Floor and side walls of a 60 °C shaker chamber, wiped with 70% ethanol. In mm, from cabinet front, chamber centre line and floor.

- Front sheet ends 1.5 back; rear wall at 586, ceiling at 465, both separate.
- Platform sweeps 802 wide. A 15 thick gas spring runs beside it, axis 11 off the left wall; M6 stud 70 back, 275 up.
- Drive rises through the floor: counterweight of radius 138 about a point 392 back. Motor screws, reached from above, extend to 232 right.
- Spill cover: dome 360 × 500 inside, centred 360 back, over a curb 1.2 thick and 12 high, welded tight to the floor round the opening; 4.2 screws at 120, 338.5 and 557 back, ±285.
- Right wall: heater box, 1.2 walls, outside 85 to 535 back, 38 to 434 up, draining inward. Grille: M4 screws at 72 and 548 back, 38, 233 and 428 up.
- Two spilt litres must stay out of the drive.
- 400 a year.

Spilt medium collects on the floor, so floor and side walls are one sheet, with no seam along the side corners. The 15 mm bends there are easy to wipe. The sheet is 1.2 mm stainless 304, because screw holes break the powder coat where liquid stands. It is laser-cut, bent with a large radius and welded to its neighbours.

An inside width of 864 mm leaves about 31 mm each side of the moving platform. The gas spring takes 18.5 of that.

The floor opening is 352 × 492 mm, 4 mm a side smaller than the dome, which leaves room for the curb. It clears the counterweight by 6 mm at the back and reaches past the motor's screws. About 0.33 m² of floor remains, so two litres stand at least 6 mm deep. The spill cover takes up room too: round its 467 × 600 mm rim, one litre reaches the rim's top at 4.7 mm, and the other adds 3.1 mm on the 0.32 m² round the dome. That makes nearly 8 mm, and the curb's 12 mm keep it out of the opening. The six cover screws, however, pierce the floor outside the curb, with their heads under the liquid, and a tapping screw's thread isn't tight. As drawn, liquid can seep past them into the drive. They must go in with neutral silicone sealant in the holes and under the heads, renewed each time the cover comes off.

The right wall's opening, 447.6 × 393.6 mm, matches the heater box's inside. Without a lip, the box drains into the chamber. Six 5.4 mm holes take press nuts for the grille.

The part in FreeCAD (millimetres):

```python
"""Liner, placed as in the cabinet: x = 0 is the cabinet's front, with the chamber at negative x;
the chamber's centre line is y = 500 and the top of its floor z = 212."""

import FreeCAD as App
import Part
from FreeCAD import Vector

RIGHT = Vector(0, 1, 0)
UP = Vector(0, 0, 1)
SIDES = (-1, 1)
CLEAR = {2.9: 3.2, 3: 3.4, 3.5: 4, 4: 4.5, 4.2: 4.5, 4.8: 5.5, 5: 5.5, 6: 6.6, 8: 9, 12: 13.5}  # hole for each screw
PILOT = {2.9: 2.2, 3.5: 2.7, 4.2: 3.3, 4.8: 3.8}  # core hole for each tapping screw
CLINCH = {4: (5.4, 7.9, 2), 5: (6.4, 8.7, 2), 6: (8.7, 11, 4)}  # shank, body and height of each clinch nut
SHELL_T = 1.5
THIN_T = 1.2
MID = 500
CHAMBER_W = 864
CHAMBER_X = -586
FLOOR_Z = 212
CEILING_Z = 677
CHAMBER_R = 15
WALL_L, WALL_R = MID - CHAMBER_W / 2, MID + CHAMBER_W / 2
WELL_X, WELL_W, WELL_L = -360, 500, 360  # inside of the spill cover's dome: middle, width and length
CURB = (WELL_L - 8, WELL_W - 8)
CURB_R = 26
COVER_X = (-572, -105)
COVER_W = 600
COVER_T = 2.7
COVER_Z = FLOOR_Z + 2
COVER_HOLES = [(x - WELL_X, s * (COVER_W / 2 - 15), 0) for x in (COVER_X[0] + 15, sum(COVER_X) / 2, COVER_X[1] - 15) for s in SIDES]
COVER_SCREWS = [(WELL_X + x, MID + y, COVER_Z + COVER_T) for x, y, _ in COVER_HOLES]
BAFFLE_X = (-560, -60)
BAFFLE_Z = (235, 655)
BAFFLE_Y = WALL_R - THIN_T
BAFFLE_SCREWS = [(x, BAFFLE_Y, z) for x in (BAFFLE_X[0] + 12, BAFFLE_X[1] - 12) for z in (BAFFLE_Z[0] + 15, sum(BAFFLE_Z) / 2, BAFFLE_Z[1] - 15)]
BOX_X = (-535, -85)
BOX_Z = (250, 646)
DAMPER_TOP = (-70, 487)


def holes(points, way, d, reach=8):
    """Cylinders along way, centred on the points."""
    return [Part.makeCylinder(d / 2, 2 * reach, Vector(*p) - way * reach, way) for p in points]


def window(point, way, size, r, reach=8):
    """Tool for an opening with round corners."""
    tool = Part.makeBox(size[0], size[1], 2 * reach, Vector(-size[0] / 2, -size[1] / 2, -reach))
    tool = tool.makeFillet(r, [e for e in tool.Edges if abs(e.CenterOfMass.z) < 0.01])
    return tool.transformed(App.Placement(Vector(*point), App.Rotation(UP, way)).toMatrix())


def trough(t):
    """Chamber block with round lower edges, grown by t at the walls and floor."""
    block = Part.makeBox(-SHELL_T - CHAMBER_X, CHAMBER_W + 2 * t, CEILING_Z - FLOOR_Z + t,
                         Vector(CHAMBER_X, WALL_L - t, FLOOR_Z - t))
    lower = [e for e in block.Edges
             if abs(e.CenterOfMass.z - (FLOOR_Z - t)) < 0.01 and abs(e.CenterOfMass.y - MID) > 1]
    return block.makeFillet(CHAMBER_R + t, lower)


liner = trough(THIN_T).cut(trough(0))

# upper corners of the side walls at the rear
corners = [e for e in liner.Edges
           if abs(e.CenterOfMass.x - CHAMBER_X) < 0.01 and abs(e.CenterOfMass.z - CEILING_Z) < 0.01]
liner = liner.makeFillet(THIN_T, corners)

tools = [
    window((WELL_X, MID, FLOOR_Z), UP, CURB, CURB_R),
    window((sum(BOX_X) / 2, WALL_R, sum(BOX_Z) / 2), RIGHT, [b - a - 2 * THIN_T for a, b in (BOX_X, BOX_Z)], 6),
]
tools += holes(COVER_SCREWS, UP, PILOT[4.2])
tools += holes(BAFFLE_SCREWS, RIGHT, CLINCH[4][0])
tools += holes([(DAMPER_TOP[0], WALL_L, DAMPER_TOP[1])], RIGHT, CLEAR[6])

result = liner.cut(tools)
Part.show(result)
```
